Behind the middle pole of a 40.5 kV breaker, a 32 mm conduit climbs an earthed wall at 45 degrees, up to the right. Please design a guard that shields its flanks against knocks where the poles leave room.

Datum: the point on the wall straight behind the pole's axis. The conduit passes 3 mm below it, with its axis 28 mm off the wall. Two M10 flange bolts, already there for a bar behind the wall, sit 38 mm below the datum and 60 mm to either side. Their heads are 9.2 mm high, and the left one reaches partly under the conduit. The wall is flat from 93 mm below the datum to 66 mm above it; farther down it leans toward the poles, 11 degrees off upright.

The pole axes are 165 mm from the wall and 275 mm apart; the resin is up to 200 mm across here. Keep earthed metal at least 60 mm from it, with no sharp corners toward the middle pole. Indoor, 500 a year.

Straight behind the pole there is room only for the conduit, so the guard is a flat plate there and rises only between the poles. It is 2 mm DC01, laser-cut, folded and zinc-plated, and uses the two existing bolts through 11 mm holes. With 2 mm of sheet the bolt heads end 11.2 mm off the wall, below the conduit's near side at 12.

Two flanges stand 40 mm off the wall. One runs along the upper side of the conduit, between the middle and left poles. The other stands across its direction, below it, between the middle and right poles. At their tops they keep about 66 mm from the resin, nearly as much as the wall itself.

An earthed corner facing the pole would concentrate the field. So each flange slopes down from 40 to 10 mm toward the middle pole, with a 20 mm radius at the top of the slope.

The model, in OpenSCAD:

```openscad
// Conduit guard. x runs up along the conduit and z stands off the wall. Its flanges stand between the poles, and fall away with round corners toward the middle one.

$fn = 96;
eps = 0.01;

SIDES = [-1, 1];
CLEAR_10 = 11;  // clearance hole
WALL_BAR_Z = 520;
BAR_BOLT_X = 60;
GUARD_Z = 558;
GUARD_ANGLE = 45;
GUARD_T = 2;
GUARD_H = 40;

bend = 2 * GUARD_T;
top = 33;
end = 96;
foot = 10;

function unit(v) = v / norm(v);

// Points of the arc that rounds corner p between its neighbours.
function arc(before, p, after, r) =
    let (
        a = unit(before - p),
        b = unit(after - p),
        angle = acos(a * b),
        centre = p + (a + b) * r / sin(angle),
        spoke = p + a * r / tan(angle / 2) - centre,
        from = atan2(spoke.y, spoke.x),
        sweep = (a.x * b.y - a.y * b.x < 0 ? 1 : -1) * (180 - angle),
        steps = ceil($fn * abs(sweep) / 360)
    )
    [for (i = [0 : steps]) centre + r * [cos(from + sweep * i / steps), sin(from + sweep * i / steps)]];

// A face through corners [u, v] or [u, v, radius].
module outline(corners) {
    n = len(corners);
    points = [for (c = corners) [c.x, c.y]];
    polygon([
        for (k = [0 : n - 1])
            each len(corners[k]) == 2
                ? [points[k]]
                : arc(points[(k + n - 1) % n], points[k], points[(k + 1) % n], corners[k][2])
    ]);
}

// The section of a sheet that runs flat to an edge and bends up there, at an inside radius of one thickness.
module folded(start, edge) {
    outline([
        [start, 0],
        [edge, 0, bend],
        [edge, foot],
        [edge - GUARD_T, foot],
        [edge - GUARD_T, GUARD_T, GUARD_T],
        [start, GUARD_T]
    ]);
}

// Extrudes a (y, z) face along x.
module prism_x(start, end) {
    translate([start, 0, 0])
        rotate([90, 0, 90])
            linear_extrude(end - start) children();
}

// Extrudes an (x, z) face along y.
module prism_y(start, end) {
    translate([0, end, 0])
        rotate([90, 0, 0])
            linear_extrude(end - start) children();
}

difference() {
    union() {
        // behind the pole
        linear_extrude(GUARD_T)
            outline([
                [-155, top - bend],
                [-103, -23, 8],
                [-65, -23, 8],
                [0, -88, 8],
                [end - bend, -88],
                [end - bend, -22],
                [55, top - bend, 20]
            ]);

        prism_x(-150, -85)
            folded(top - bend - 0.5, top);
        prism_y(top - GUARD_T, top)
            outline([[-204, foot, 4], [-85, foot], [-115, GUARD_H, 20], [-204, GUARD_H, 8]]);

        prism_y(-88, -22)
            folded(end - 10, end);
        prism_x(end - GUARD_T, end)
            outline([[-88, foot], [-22, foot], [-42, GUARD_H, 20], [-88, GUARD_H, 8]]);
    }

    // bolts
    rotate(-GUARD_ANGLE)
        for (s = SIDES)
            translate([s * BAR_BOLT_X, WALL_BAR_Z - GUARD_Z, -eps])
                cylinder(d = CLEAR_10, h = GUARD_T + 2 * eps);
}
```
